Background: a station on a pond's bank houses a dredging crawler below and its hose reel above. This part closes the front half of one side.

Sizes in mm from the lower front corner, y rearward and z up:
- The field is 1,000 long and 1,750 high; the next panel starts at y 1,000.
- M6 threads stand ready in the frame at y 25 (z 40, 390, 740, 1,090, 1,440, 1,690), at y 988 (z 390, 740, 1,440), and at y 350 and 680 (z 25, 1,045, 1,725).
- An operator beside the station must see the hose bundle come off the reel and through its guide, at about y 730 to 845 and z 1,130, with the panel on.
- Behind the panel, a rail of the frame crosses at z 1,020 to 1,070, and reel and guide move from about 300 inward.
- One person takes it off for service.
- Rain and site handling; 40 a year.

The frame carries all the load, so this is only a skin. A flat sheet of 1.9 mm DC01 weighs about 25 kg at this size, which one person can still handle. It is laser-cut, its edges are broken so that the paint holds on them, and it needs no folds because the frame backs it on every side.

The sheet is 995 × 1,742 mm. That leaves 4 mm at the outer edges and 1 mm to the seam, so neighbouring panels never bind. Fifteen 8 mm holes face the M6 threads with 1 mm to spare all round. The usual 6.6 mm would let the posts stand only 0.6 mm out of place, and a welded frame of this size easily strays by 1 mm or more. 8 mm allows 2 mm between posts, and an 18 mm washer under each screw's head covers the hole.

For the view I cut an upright slit, 130 × 440 mm, centred at y 830, z 1,230. It faces the rear of the guide, and its height shows the bundle on its way down from the reel, the upper part of it at a slant. The rail crosses the slit's foot, which leaves 380 mm of view above it. Corners of 30 mm radius keep it from tearing or catching a sleeve.

Through an open slit of this width, an arm would reach the turning reel and the guide's rollers. So a window of 3 mm clear polycarbonate, 190 × 500 mm, covers the slit from outside. The sheet has six 5.5 mm holes for the window's M5 screws and lock nuts, at y 750 and 910, z 995, 1,230 and 1,465, clear of the rail. The window is a piece of its own and adds 0.3 kg.

CAD program (CadQuery, mm):

```python
"""Slit panel."""

import cadquery as cq

T2 = 1.9
CLEAR = {3: 3.2, 5: 5.5, 6: 6.6, 8: 9, 10: 11, 12: 13.5, 16: 17.5, 20: 22, 24: 26}  # ISO 273 clearance holes
STATION_L = 2000
STATION_H = 1750
BAY_H = 1020
FRAME_TUBE = 50
POST_SCREW_ZS = (40, 390, 740, 1090, 1440, 1690)
RAIL_SCREW_YS = (350, 680, 1320, 1650)
SEAM_SCREW = 12
MID_SCREW_ZS = (390, 740, 1440)
SLIT_AT, SLIT = (830, 1230), (130, 440)
SCREW_HOLE = 8  # wide for M6, as the welded frame strays; a washer covers it
WINDOW_SCREWS = [(y, z) for y in (750, 910) for z in (995, 1230, 1465)]  # M5, for the clear window over the slit


def holes(d, spots):
    return cq.Workplane("XY").pushPoints(spots).circle(d / 2).extrude(T2)


HALF = FRAME_TUBE / 2
RAIL_ZS = (HALF, BAY_H + HALF, STATION_H - HALF)
PANEL_L = STATION_L / 2


def side_screws(low, high):
    """(y, z) of the screws in a front side panel that reaches from low to high."""
    spots = [(HALF, z) for z in POST_SCREW_ZS] + [(PANEL_L - SEAM_SCREW, z) for z in MID_SCREW_ZS] + [(y, z) for y in RAIL_SCREW_YS[:2] for z in RAIL_ZS]
    return [p for p in spots if low < p[1] < high]


low = 0
high = STATION_H
slit = True

panel = (
    cq.Workplane("XY")
    .box(PANEL_L - 5, high - low - 8, T2, centered=False)
    .translate((4, low + 4, 0))
    .cut(holes(SCREW_HOLE, side_screws(low, high)))
)
if slit:
    opening = cq.Workplane("XY").center(*SLIT_AT).rect(*SLIT).extrude(T2).edges("|Z").fillet(30)
    panel = panel.cut(opening).cut(holes(CLEAR[5], WINDOW_SCREWS))

result = panel
```
